Each leg of a spraying drone leans outward by 23 degrees between a ground runner and the body. Measured up the leg from the runner's axis, the lower fitting seats it at 11 mm and has an M3 cross bolt at 25 mm. The upper socket's mouth is at 406.3 mm, its cross bolt at 417.3 mm and its floor at 434.3 mm. Both bores are 18.1 mm, and both bolts run fore and aft. Clamps for the tank and the spray boom grip an 18 mm round at 345.5 and 135 mm. In a 3 g landing each leg takes 200 N upward at the runner, or 400 N when only two touch first. Legs must be replaceable in the field, and they get wet with spray. Demand is 1,200 a year.

Because the leg leans, the ground's push bends it most at the socket's mouth, 159 mm inward of the runner. In an 18 x 1.5 mm tube of 6061-T6, 200 N gives 200 × 159/296 = 107 MPa. When two legs land first this doubles to 215 MPa, which the alloy still takes. A 1 mm wall would reach about 296 MPa and stay bent.

The tube is 423.3 mm long and reaches from seat to seat, so the push passes through its ends. The 3.2 mm cross holes are 14 and 406.3 mm from the lower end. They run fore and aft, which puts them at the tube's sides, where this bending is near zero.

It is sawn, drilled in a jig and anodised all over. Cross bolts without glue let a bent leg be pulled out. The constant round lets both clamps slide on from an end.

CAD program (FreeCAD, mm):

```python
"""Leg: z runs up it from its lower end, which sits 11 mm above the runner's axis; y runs fore and aft."""

import math
import FreeCAD as App
import Part
from FreeCAD import Vector

ARM_Z = 455
PLATE_T, PLATE_GAP = 3, 56
FLOOR_Z = ARM_Z - PLATE_GAP / 2
BELLY_Z = FLOOR_Z - PLATE_T
SKID_Z = 15
LEG_LEAN = 23
LEG_D = 18
LEG_WALL = 1.5
COS = math.cos(math.radians(LEG_LEAN))
LEG_TOP = (BELLY_Z - SKID_Z) / COS
TEE_SEAT = 11
TEE_BOLT = 25
SOCKET_SEAT = -10
SOCKET_BOLT = -27
Y = Vector(0, 1, 0)

LEG_L = LEG_TOP + SOCKET_SEAT - TEE_SEAT
CROSS = 3.2  # holes of the cross bolts
LEG_HOLES = [Part.makeCylinder(CROSS / 2, 2 * LEG_D, Vector(0, -LEG_D, z - TEE_SEAT), Y)
             for z in (TEE_BOLT, LEG_TOP + SOCKET_BOLT)]
d = LEG_D
wall = LEG_WALL
length = LEG_L

part = Part.makeCylinder(d / 2, length).cut(Part.makeCylinder(d / 2 - wall, length))
for hole in LEG_HOLES:
    part = part.cut(hole)

result = part
Part.show(result)
```
